When our delivery robot backs into its dock, two sprung pins press on two contacts in its rear panel and charge the battery at 48 V and 8 A. Design that contact. 400 a year.

It sits in an insulating block behind the panel. The block has a round pocket, 24.2 mm wide and 2 mm deep, with a 6.6 mm hole through the 8 mm of plastic below it. Measured from the pocket's floor, the panel's outer face is at 4 mm, and its opening is 30 mm wide. The contact's face should stand 2 mm proud of the panel.

The dock's pins have 6 mm tips and may arrive up to 7 mm off centre. Behind the block the contact must hold itself and take a ring terminal, 1 mm thick with a 6.4 mm hole. Expect several dockings a day, and fingers and damp air on the face.

The pins can land anywhere in a 20 mm circle: 2 x 7 + 6. A 24 mm head fills the pocket and, inside a 1 mm chamfer, has a flat 22 mm face. It is 6 mm high, which brings it 2 mm out of the panel.

Head and stud are one turned piece, so the current crosses no joint between them. C360 brass turns freely and conducts well; nickel plating keeps the face from tarnishing.

The stud is M6 and 18 mm long. Behind 8 mm of plastic it takes a thin nut (3 mm) that clamps the contact, the terminal (1 mm) and a full nut (5.2 mm), 17.2 mm in all. The terminal is thus pressed between metal faces, not against plastic that creeps.

A groove of 4.6 mm diameter lets the thread run out before the head. Even there, 8 A over 16.6 mm² is only 0.5 A/mm².

CAD program (build123d, mm):

```python
"""Charge contact. The dock's sprung pins press on its head; M6 stud"""

from build123d import *

CONTACT_SEAT = (24, 2)


def outline(plane, corners):
    """A closed outline; a corner with a third number is rounded to that radius."""
    face = Face(Wire.make_polygon([c[:2] for c in corners]))
    for x, y, *r in corners:
        if r:
            face = face.fillet_2d(r[0], [face.vertices().sort_by_distance((x, y, 0))[0]])
    return plane * (face if face.normal_at().Z > 0 else -face)


def solid(profile):
    """Half section of a turned piece without a bore."""
    return outline(Plane.XZ, [(0, profile[0][1]), *profile, (0, profile[-1][1])])


CONTACT_STUD, CONTACT_HEAD = 18, 6
CONTACT_PROFILE = [(2.3, -CONTACT_STUD), (3, 0.7 - CONTACT_STUD), (3, -4), (2.3, -4), (2.3, -2), (3, -2), (3, 0), (CONTACT_SEAT[0] / 2, 0), (CONTACT_SEAT[0] / 2, CONTACT_HEAD - 1), (CONTACT_SEAT[0] / 2 - 1, CONTACT_HEAD)]

with BuildPart() as part:
    revolve(solid(CONTACT_PROFILE))

result = part.part
```
